Between a servo motor's rear cover, whose back face is the datum, and a 38 mm encoder, this part must centre the encoder on the motor's shaft and keep coolant out; 400 a year are made. The cover has a 50 bore and three M4 screws on 66; the 10 mm shaft ends 13 behind the datum, and a bellows coupling, 19 across with 8 mm clamp hubs, lies from 3 to 30.8, its first clamp screw at 6.5 and 7 beside the axis, to be tightened from outside after assembly. The encoder has a 6 × 15 shaft, a 20 pilot and three M3 threads on 28, and over it goes a cap with a 50 bore, an 87 brim and six M3 screws on 79.

Everything here is concentric, so it is turned from 6061-T6 in one piece and then milled and drilled. The length follows from the coupling: with the encoder's face at 39 its shaft reaches forward to 24, and 6.8 of it lies in the rear hub.

A 6 mm web at that end has the 20 pilot bore and the encoder's screw holes. In front of it a 42 bore clears the coupling. Both ends have 49.94 spigots, 6 long, each grooved for a 2 mm O-ring.

The way to the clamp screw is an M8 hole that leans 9.3°, so that it passes 7 beside the axis and meets the screw square on. It comes out between two of the six side recesses, in full metal, and a set screw plugs it, in medium threadlocker, because the dry thread would let coolant in. The recesses stop 5 short of the rear face, and the cap's M3 threads run through what is left.

CAD program (build123d, mm):

```python
"""Encoder adapter."""

from math import asin, cos, degrees, hypot, radians, sin
from typing import NamedTuple
from build123d import *

FLANGE_T = 17
SPIGOT_PLAY = 0.06
LEAD_IN = 0.5
GROOVE_DEPTH = 1.6
GROOVE_W = 2.7
HOUSING_L = 407
HOUSING_END_AT = FLANGE_T + HOUSING_L
TUBE_L = 74
COVER_AT = HOUSING_END_AT + TUBE_L
COVER_L = 32
SMALL_SPIGOT_L = 6
ADAPTER_D, ADAPTER_L = 87, 39
RECESS_R, RECESS_ARC, RECESS_CORNER_R, RECESS_L, RECESS_TURNS = 37, 17, 6, 34, range(30, 360, 60)
DIMPLE_TURN, DIMPLE_Z = -17, 36.5
NECK_D, NECK_BORE, WEB_T, ADAPTER_PCD = 50, 42, 6, 66
HAT_PCD = 79
ENCODER = (38, 30, 20, 4, 28)  # body diameter and length, pilot diameter and length, screw circle
COUPLING_AT = 533
COUPLING_SCREW_Z = 3.5
COUPLING_SCREW_Y = 7
ADAPTER_AT = COVER_AT + COVER_L
PITCH = {2: 0.4, 2.5: 0.45, 3: 0.5, 4: 0.7, 5: 0.8, 6: 1, 8: 1.25, 10: 1.5, 40: 1.5}
TAP_DRILL = {2.5: 2.05, 3: 2.5, 4: 3.3, 5: 4.2, 6: 5, 8: 6.8, 10: 8.5}
CLEAR = {2: 2.4, 2.5: 2.9, 3: 3.4, 4: 4.5, 5: 5.5, 6: 6.6}
BELOW = (Align.CENTER, Align.CENTER, Align.MAX)


def polar(r, angle):
    return (r * cos(radians(angle)), r * sin(radians(angle)))


def ring_of(pcd, count, first=0):
    return [polar(pcd / 2, first + 360 * k / count) for k in range(count)]


def front(z):
    return Plane((0, 0, z), x_dir=(1, 0, 0), z_dir=(0, 0, -1))


def rear(z):
    return Plane.XY.offset(z)


def flank(r, angle, z):
    """A face at radius r of a round piece, looking outward; its x runs along the axis."""
    return Plane((*polar(r, angle), z), x_dir=(0, 0, 1), z_dir=(*polar(1, angle), 0))


class Holes(NamedTuple):
    """Like holes that go into one face. kind: drill, flat (a counterbore), ream, tap (blind) or tap through; mouth: a countersink."""

    name: str
    face: Plane
    spots: list
    d: float
    depth: float
    kind: str = "drill"
    mouth: float = 0

    @property
    def drilled(self):
        return self.depth + (1.6 * PITCH[self.d] if self.kind == "tap" else 0)


def sink(table):
    for holes in table:
        with Locations(holes.face), Locations(*holes.spots):
            Cylinder(holes.d / 2, holes.depth, align=BELOW, mode=Mode.SUBTRACT)
            if holes.kind == "tap":
                Cylinder(TAP_DRILL[holes.d] / 2, holes.drilled, align=BELOW, mode=Mode.SUBTRACT)
            if holes.mouth:
                Cone(0, holes.mouth / 2, holes.mouth / 2, align=BELOW, mode=Mode.SUBTRACT)


def chamfered(points):
    """A turned contour of (diameter, z), in which a third number is a chamfer at that corner."""
    out = []
    for k, (d, z, *size) in enumerate(points):
        for other in (points[k - 1], points[(k + 1) % len(points)]) if size else ():
            share = size[0] / hypot((other[0] - d) / 2, other[1] - z)
            out.append((d + (other[0] - d) * share, z + (other[1] - z) * share))
        if not size:
            out.append((d, z))
    return out


def outline(points, plane=Plane.XY):
    """A polygon in which a third number is a radius at that corner."""
    with BuildSketch() as sketch:
        with BuildLine():
            Polyline(*[p[:2] for p in points], close=True)
        make_face()
        for r in {p[2] for p in points if len(p) > 2}:
            spots = [p[:2] for p in points if p[2:] == (r,)]
            fillet([v for v in sketch.vertices() if any(hypot(v.X - x, v.Y - y) < 1e-4 for x, y in spots)], r)
    return plane * sketch.sketch.face()


def turn(points, mode=Mode.ADD):
    revolve(outline([(d / 2, z) for d, z in chamfered(points)], Plane.XZ), Axis.Z, mode=mode)


def tube(bore, d, z0, z1, edge=None):
    size = (edge,) if edge else ()
    return [(bore, z0, *size), (d, z0, *size), (d, z1, *size), (bore, z1, *size)]


def cut_groove(groove):
    root, z0, z1, d = groove
    turn(tube(root, d + 2, z0, z1), Mode.SUBTRACT)


def ring_groove(d, middle):
    """Root, both flanks and outside diameter of an O-ring's groove in a spigot."""
    return (d - 2 * GROOVE_DEPTH, middle - GROOVE_W / 2, middle + GROOVE_W / 2, d)


ADAPTER_SPOTS = ring_of(ADAPTER_PCD, 3)
NECK_FIT, ADAPTER_END = NECK_D - SPIGOT_PLAY, ADAPTER_L + SMALL_SPIGOT_L
ADAPTER_GROOVES = [ring_groove(NECK_D, -SMALL_SPIGOT_L / 2), ring_groove(NECK_D, ADAPTER_L + SMALL_SPIGOT_L / 2)]
ADAPTER_OUTSIDE = [(NECK_BORE, -SMALL_SPIGOT_L), (NECK_FIT, -SMALL_SPIGOT_L, LEAD_IN), (NECK_FIT, 0), (ADAPTER_D, 0), (ADAPTER_D, ADAPTER_L, LEAD_IN), (NECK_FIT, ADAPTER_L), (NECK_FIT, ADAPTER_END, LEAD_IN)]
ADAPTER_INSIDE = [(NECK_BORE, ADAPTER_END), (NECK_BORE, ADAPTER_L), (ENCODER[2], ADAPTER_L, LEAD_IN), (ENCODER[2], ADAPTER_L - WEB_T), (NECK_BORE, ADAPTER_L - WEB_T)]
HAT_SPOTS, ENCODER_SPOTS = [polar(HAT_PCD / 2, angle) for angle in RECESS_TURNS], ring_of(ENCODER[4], 3)
ACCESS_Z, ACCESS_LEAN = COUPLING_AT + COUPLING_SCREW_Z - ADAPTER_AT, degrees(asin(2 * COUPLING_SCREW_Y / ADAPTER_D))
ACCESS = Plane((-ADAPTER_D / 2, 0, ACCESS_Z), x_dir=(0, 0, 1), z_dir=(*polar(1, 180 + ACCESS_LEAN), 0))
ADAPTER_FRONT_HOLES = [Holes("mounting threads", front(0), ADAPTER_SPOTS, 4, 10, "tap")]
ADAPTER_REAR_HOLES = [
    Holes("encoder screw holes", rear(ADAPTER_L), ENCODER_SPOTS, CLEAR[3], WEB_T),
    Holes("cover threads", rear(ADAPTER_L), HAT_SPOTS, 3, ADAPTER_L - RECESS_L, "tap through"),
]
ADAPTER_SIDE_HOLES = [
    Holes("way to the coupling's screw", ACCESS.offset(1), [(0, 0)], 8, 27, "tap through"),
    Holes("timing mark", flank(ADAPTER_D / 2, DIMPLE_TURN, DIMPLE_Z), [(0, 0)], 3, 1.5),
]

r = RECESS_R + RECESS_CORNER_R
with BuildPart() as part:
    turn(ADAPTER_OUTSIDE + ADAPTER_INSIDE)
    for groove in ADAPTER_GROOVES:
        cut_groove(groove)
    with BuildSketch() as recess:
        with BuildLine():
            Polyline(polar(r, -RECESS_ARC / 2), polar(r + 10, -RECESS_ARC / 2), polar(r + 10, RECESS_ARC / 2), polar(r, RECESS_ARC / 2))
            ThreePointArc(polar(r, RECESS_ARC / 2), (r, 0), polar(r, -RECESS_ARC / 2))
        make_face()
        offset(amount=RECESS_CORNER_R)
    with BuildSketch():
        with PolarLocations(0, len(RECESS_TURNS), RECESS_TURNS[0]):
            add(recess.sketch)
    extrude(part.pending_faces[1:], RECESS_L, dir=(0, 0, 1), mode=Mode.SUBTRACT)
    sink(ADAPTER_FRONT_HOLES + ADAPTER_REAR_HOLES + ADAPTER_SIDE_HOLES)

result = part.part
```
